One half of a utility knife's handle guides and locks the blade; 500,000 are needed a year, for dusty indoor use. From the screw axis on the joint plane (x to the tail, y to the spine), a steel carrier slides 28 mm between y −10.0 and 10.5, 2.75 mm deep, with a lower foot 5 mm deep that ends at x −33.6; its sprung tab, 3 mm wide, 0.7 mm thick and 5 mm deep, starts at x −32.5 and must lock at 0, 8, 16 and 28 mm against 100 N, while a button neck of 5.8 × 3 mm at x −36.1 passes the spine. The half also stores three blades of 61.9 × 18.9 × 0.6 mm, takes an M5 × 12 screw seated 4.5 mm above the joint, hangs on a 4 mm hook, and meets a hollow mate of 153 × 32 mm with a 30° nose, where 43 N pushes it off.

The lock needs a stiff rack and the volume pays for a die, so this is an A380 die casting with 2 mm walls, drafted 3° inside and at least 2° outside.

Both track walls are in this half, so a shift of the mate cannot change the fit between them. The track is 2.9 mm deep, 0.15 mm more than the carrier. Notches 3.4 mm wide have flanks square to the travel, so a push cannot cam the tab out; 100 N on about 1.2 mm² of tooth is 83 MPa. Cross ribs stop the tab at both ends.

At the nose, two blocks rise past the joint with sloped notches beneath, for lugs of the mate to wedge into. These undercuts need side cores. A key 4 mm wide lines up the tails.

The 10 mm boss is cored 3.1 mm wide at the joint and 4 mm outside, then drilled to 4.2 mm and tapped right through, for about 7 mm of engagement. The spares' pocket is 2.1 mm deep with 0.3 mm around the blades. The hanging hole is 5 mm at the joint and widens outwards.

The model, in build123d:

```python
"""Base half."""

import functools
import math
from build123d import *

BLADE_EDGE, BLADE_BACK, BLADE_H, BLADE_T = 61.9, 31.75, 18.9, 0.6
EDGE_Y = -9.2
BACK_Y = EDGE_Y + BLADE_H
SPARES, SPARE_AT, SPARE_PLAY = 3, (28.4, -10.5), 0.3  # spare blades behind the screw
ROWS = [(-90, -12.1, 13.8, 5.5, 2.6), (-75, -13.5, 14.6, 6.4, 3), (-60, -14.7, 15.2, 7.1, 3.6), (-45, -15.6, 15.7, 7.6, 5),
        (-30, -16, 15.9, 7.9, 5.8), (-15, -15.8, 15.9, 8, 6), (0, -14.9, 15.7, 8, 6), (15, -13.6, 15.3, 8, 5.8),
        (30, -12.9, 14.8, 7.8, 5.4), (45, -12.9, 14, 7.4, 4.8), (60, -13.1, 12.7, 6.8, 4.2), (75, -13.2, 11, 6, 4)]
FORE, AFT, DEEP, CLEAR = ROWS[0][0], ROWS[-1][0], 9, 18  # x, x, z and y that lie outside the handle
NOSE_X, NOSE_SLOPE, NOSE_CORNER_Y, NOSE_EDGE_R = -78.5, math.tan(math.radians(30)), 13.5, 0.6
TAIL_X = 64
TAIL_SLOPE = math.tan(math.radians(32))
TAIL_EDGE_R = 1.8
RELIEF_X, RELIEF_Y, RELIEF_EDGE_R = (-43.4, -1.4), 15.1, 1.5  # the flat on the spine under the button
HANG_AT, HANG_D, HANG_MOUTH_D = (61.8, -7.1), 5, 6.3
DRAFT, OUTER_DRAFT = 3, 2
WALL, RIB, CORNER_R, ROOT_R = 2, 1.5, 0.9, 0.5
LAND_Y, CROSS_RIB_X = 5.2, (15, 33, 50)
BELLY_X, BELLY_Y, BELLY_DEPTH = (-45, -11), (-13.8, -12), 3.5  # cores out the belly wall
KEY_Y, KEY_W, KEY_H = 6, 4, 1.8  # aligns the tails on the last cross rib
SCREW_D = 5
THREAD_MOUTH_D = 5.6
CORED_D = (3.1, 4)
SHEET = 0.7
BEND_R = 1.05
CUT_W = 1.5
PLAY, SIDE_PLAY, TIP_PLAY = 0.1, 0.15, 0.4  # over and under the blade; beside blade and web; beside the flanges' tips and the button's neck
PAD_H = 1.3
BLADE_Z = -SIDE_PLAY - BLADE_T / 2
WEB_Z = BLADE_Z - BLADE_T / 2 - PAD_H  # the web's face toward the blade
LEG_Z = WEB_Z + BEND_R  # where the flanges leave their bends
TOP_BEND_Y = BACK_Y + PLAY - BEND_R
LOW_BEND_Y = EDGE_Y - PLAY + BEND_R
TOP_Y, LOW_Y = TOP_BEND_Y + BEND_R + SHEET, LOW_BEND_Y - BEND_R - SHEET
LOW_X = (-72.2, -40.2)  # lower flange: from the nose, and short of the punch that stakes the button
FOOT_X = (LOW_X[1] + CUT_W, -33.6)  # turned down into the base, opposite the latch tab: it keeps the sprung carrier seated with the cover off
LATCH_X = -32.5
LATCH_Z = 5
LATCH_BITE = 0.85
NOTCH_W = 3.4
SETTINGS = (0, 8, 16, 28)  # how far the blade is drawn in: three cutting depths, and sheathed
STROKE = SETTINGS[-1]
LEAN = math.tan(math.radians(DRAFT))
TRACK_Y = (LOW_Y + LEG_Z * LEAN, TOP_Y + LATCH_Z * LEAN)  # the base's drafted walls: the finger presses its tab on one, the lower flange on the other
TRACK_DEPTH = SHEET + SIDE_PLAY - WEB_Z
TOOTH_Y = TRACK_Y[1] - LATCH_BITE
RACK_X = (LATCH_X - NOTCH_W / 2, LATCH_X + STROKE + NOTCH_W / 2)  # a cross rib at each end stops the latch tab
STOP_X = FOOT_X[1] + STROKE + 5 * PLAY  # the track ends at the screw boss
SLOT_PLAY = (0.3, 1)  # ahead of the button's neck and behind it; pressed, it leans back, and the tab must still reach the sheathed notch
LEAD_L, LEAD_SLOPE = 1.2, 0.4  # the ramp inside the mouth
NOSE_WALL = WALL * math.hypot(1, NOSE_SLOPE)
BLOCKS = [(-71.4, 11.4, 1), (-59.3, -10.4, -1)]
SEAM_R = 0.7
HOOK_L, HOOK_H, HOOK_SLOPE, HOOK_R = 2, 2.9, 0.3, 0.8  # the cover's lugs wedge under the blocks and draw the nose shut
HOOK_PLAY = 0.4  # ahead of a lug, so that its ramp bears before its tip
BUTTON_X = -36.1
NECK_L = 5.8
NECK_W = 3
STANDING = (Align.CENTER, Align.CENTER, Align.MIN)


def nose(y, behind=0):
    """The point at height y on the slanted nose face, or so far behind it."""
    return NOSE_X + behind - NOSE_SLOPE * y, y


def tail(y, ahead=0):
    return TAIL_X - ahead - TAIL_SLOPE * y, y


def rounded(corners):
    """A face through corners (x, y) or (x, y, radius)."""
    clockwise = sum(a[0] * b[1] - b[0] * a[1] for a, b in zip(corners, corners[1:] + corners[:1])) < 0
    with BuildSketch() as shape:
        Polygon(*[c[:2] for c in corners[::-1 if clockwise else 1]], align=None)
        for x, y, radius in (c for c in corners if len(c) == 3):
            fillet(shape.vertices().sort_by_distance((x, y))[0], radius)
    return shape.face()


def patch(xs, ys, *radius):
    """A rectangle between two x and two y."""
    return rounded([(xs[i], ys[k], *radius) for i, k in ((0, 0), (1, 0), (1, 1), (0, 1))])


def drafted(sketch, depth, draft=DRAFT):
    """A sketch on the joint plane, drawn to a depth with draft."""
    return Part([Solid.extrude_taper(face, (0, 0, depth), draft) for face in sketch.faces()])


def rims(solid):
    """The edges at which drafted walls meet the flowing form."""
    form = solid.faces().filter_by(GeomType.BSPLINE).edges()
    walls = [f for f in solid.faces() if f.geom_type in (GeomType.PLANE, GeomType.CONE) and abs(f.normal_at().Z) < 0.5]
    return ShapeList(e for f in walls for e in f.edges() if e in form)


@functools.cache
def skin(wall=0):
    """The flowing form of one half, before its ends are shaped; with a wall, the room in it."""
    sections = []
    for x, belly, spine, high, radius in ROWS:
        y0, y1, top = belly + wall, spine - wall, high - wall
        corners = [(y0 - LEAN, -1), (y1 + LEAN, -1), (y1 - LEAN * top, top, radius - wall), (y0 + LEAN * top, top, radius - wall)]
        sections.append((Plane.YZ.offset(x) * rounded(corners)).outer_wire())
    return Solid.make_loft(sections)


@functools.cache
def outer():
    """One half, solid, on the +z side of the joint, with its nose, tail and spine relief."""
    ends = rounded([(*nose(-NOSE_CORNER_Y), 2), (-56, -CLEAR), (39, -CLEAR), (*tail(-11.2), 5.8), (*tail(11.8), 13), (33, CLEAR),
                    (RELIEF_X[1] + 8, CLEAR), (RELIEF_X[1], RELIEF_Y, 3), (RELIEF_X[0], RELIEF_Y, 1), (RELIEF_X[0] - 3.5, CLEAR),
                    (-70, CLEAR), (*nose(NOSE_CORNER_Y), 1.6)])
    with BuildPart() as half:
        add(skin())
        add(drafted(Pos(Z=-0.5) * ends, DEEP + 1, OUTER_DRAFT), mode=Mode.INTERSECT)
        for xs, radius in (((FORE, -60), NOSE_EDGE_R), ((-50, 10), RELIEF_EDGE_R), ((45, AFT), TAIL_EDGE_R)):
            fillet(rims(half.part).filter_by_position(Axis.X, *xs), radius)
        split(bisect_by=Plane.XY)
    return half.part


def mouth():
    """The blade's way out of the base, with a ramp that leads it in, and beneath it the way of the lower flange"""
    depth, (x, y) = BLADE_T + 2 * SIDE_PLAY, nose(-LAND_Y - 1, NOSE_WALL)
    ramp = Plane.XZ.offset(-y) * rounded([(x - LEAD_L, depth), (x + LEAD_L, depth), (x + LEAD_L, depth + 2 * LEAD_L * LEAD_SLOPE)])
    with BuildPart() as way:
        add(drafted(patch((FORE, STOP_X), TRACK_Y), depth))
        add(Solid.extrude(ramp, Vector(nose(LAND_Y, NOSE_WALL)) - Vector(x, y)))
        add(drafted(patch((FORE, STOP_X), (TRACK_Y[0], -LAND_Y)), TRACK_DEPTH))
    return way.part


def button_slot(ahead=0):
    """Half of it. Its ends take a hard thumb off the finger; the cover's half runs on ahead, for unhooking"""
    ends = (BUTTON_X - NECK_L / 2 - SLOT_PLAY[0] - ahead, BUTTON_X + NECK_L / 2 + STROKE + SLOT_PLAY[1])
    return drafted(patch(ends, (TOP_Y - 1, CLEAR)), NECK_W / 2 + TIP_PLAY)


def shell(room, boss_d, ribs=()):
    """What both halves share: pockets between lands, cross ribs and bosses"""
    ahead, first, last, belly = WALL * math.hypot(1, TAIL_SLOPE), RACK_X[1] + RIB, CROSS_RIB_X[-1], BLOCKS[1][1]
    with BuildSketch() as pockets:
        add(room)
        add(patch((first, last), (-CLEAR, CLEAR)))
        add(rounded([(last, belly), tail(belly, ahead), (*tail(10.2, ahead), 4), (last, 11.2)]))
        for y in (-LAND_Y, LAND_Y):
            add(patch((FORE, RACK_X[1]), (y - RIB / 2, y + RIB / 2)), mode=Mode.SUBTRACT)
        with Locations([(x, 0) for x in CROSS_RIB_X]):
            Rectangle(RIB, 2 * CLEAR, mode=Mode.SUBTRACT)
        for rib in ribs:
            add(rib, mode=Mode.SUBTRACT)
        Circle(boss_d / 2, mode=Mode.SUBTRACT)
        with Locations(HANG_AT):  # boss of the hanging hole, tied into the tail
            SlotCenterPoint((4, -2.5), (0, 0), HANG_D + 2 * WALL, mode=Mode.SUBTRACT)
        fillet(pockets.vertices(), CORNER_R)
    with BuildPart() as half:
        add(outer())
        for pocket in drafted(pockets.sketch, DEEP - WALL).solids():
            pocket &= skin(WALL)
            add(pocket.fillet(ROOT_R, rims(pocket)), mode=Mode.SUBTRACT)
        add(drafted(patch(BELLY_X, BELLY_Y, 0.8), BELLY_DEPTH), mode=Mode.SUBTRACT)
        with Locations(HANG_AT):
            Cone(HANG_D / 2, HANG_MOUTH_D / 2, DEEP - WALL, align=STANDING, mode=Mode.SUBTRACT)
    return half.part


def key_patch(length, width):
    x = CROSS_RIB_X[-1]
    return patch((x - length / 2, x + length / 2), (KEY_Y - width / 2, KEY_Y + width / 2))


def block_patch(end_x, face_y, side, grow=0):
    """The corner of the nose that a block takes."""
    x, y, out = end_x + grow, face_y - side * grow, side * (CLEAR + 3)
    return rounded([(FORE - 1, y), (x, y, SEAM_R + grow), (x, out), (FORE - 1, out)])


def hook(end_x, face_y, side, ahead=0):
    """The cover's lug under a nose block, a wedge that grows out of the tongue; run on ahead, the notch whose roof it bears on."""
    ramp = [(end_x + x, HOOK_H + HOOK_SLOPE * x) for x in (1.5, -HOOK_L - ahead)]
    profile = Plane.XZ.offset(-side * CLEAR) * rounded([(ramp[1][0], -1), (ramp[0][0], -1), ramp[0], (*ramp[1], HOOK_R)])
    with BuildPart() as lug:
        extrude(profile if side > 0 else -profile, amount=CLEAR - abs(face_y) + 0.5, taper=OUTER_DRAFT)
        split(bisect_by=Plane.XY)
    return lug.part


def blade_outline():
    return rounded([(-BLADE_EDGE / 2, 0), (BLADE_EDGE / 2, 0), (BLADE_BACK / 2, BLADE_H), (-BLADE_BACK / 2, BLADE_H)])


tapped = True

room = rounded([nose(TRACK_Y[0], NOSE_WALL), *[(RACK_X[1], y) for y in TRACK_Y], nose(TRACK_Y[1], NOSE_WALL)])
front_stop = patch((RACK_X[0] - RIB, RACK_X[0]), (LAND_Y, CLEAR))
rack = patch(RACK_X, (TOOTH_Y, CLEAR))
boss_ribs = [patch((STOP_X, RACK_X[1]), (-LAND_Y, LAND_Y)), patch((RACK_X[1] - 1, RACK_X[1]), (-CLEAR, 0))]
with BuildSketch() as track:  # for the carrier
    add(room)
    add(patch((STOP_X, 0), (-CLEAR, CLEAR)), mode=Mode.SUBTRACT)
    fillet(track.vertices().filter_by_position(Axis.X, FORE, NOSE_X), CORNER_R)
with BuildSketch() as notches:  # in the latch's rack
    with Locations([(setting, 0) for setting in SETTINGS]):
        add(patch((RACK_X[0], RACK_X[0] + NOTCH_W), (TOOTH_Y - WALL, TRACK_Y[1])))
with BuildSketch() as store:  # for the spare blades
    add(Pos(SPARE_AT) * blade_outline())
    offset(amount=SPARE_PLAY)
with BuildPart() as base:
    add(shell(room, 2 * SCREW_D, [front_stop, rack, *boss_ribs]))
    add([mouth(), button_slot()], mode=Mode.SUBTRACT)
    add(drafted(track.sketch, TRACK_DEPTH), mode=Mode.SUBTRACT)
    add(drafted(notches.sketch, LATCH_Z + 2 * SIDE_PLAY), mode=Mode.SUBTRACT)
    add(drafted(store.sketch, SPARES * BLADE_T + SPARE_PLAY), mode=Mode.SUBTRACT)
    Cone(CORED_D[0] / 2, CORED_D[1] / 2, DEEP, align=STANDING, mode=Mode.SUBTRACT)
    mirror(about=Plane.XY, mode=Mode.REPLACE)
    if tapped:  # M5, right through
        CounterSinkHole(SCREW_D / 2, THREAD_MOUTH_D / 2, DEEP, 90)
    for block in BLOCKS:
        add((outer() & drafted(block_patch(*block), DEEP, OUTER_DRAFT)) - hook(*block, HOOK_PLAY))
    add(drafted(key_patch(RIB, KEY_W), KEY_H))

result = base.part
```
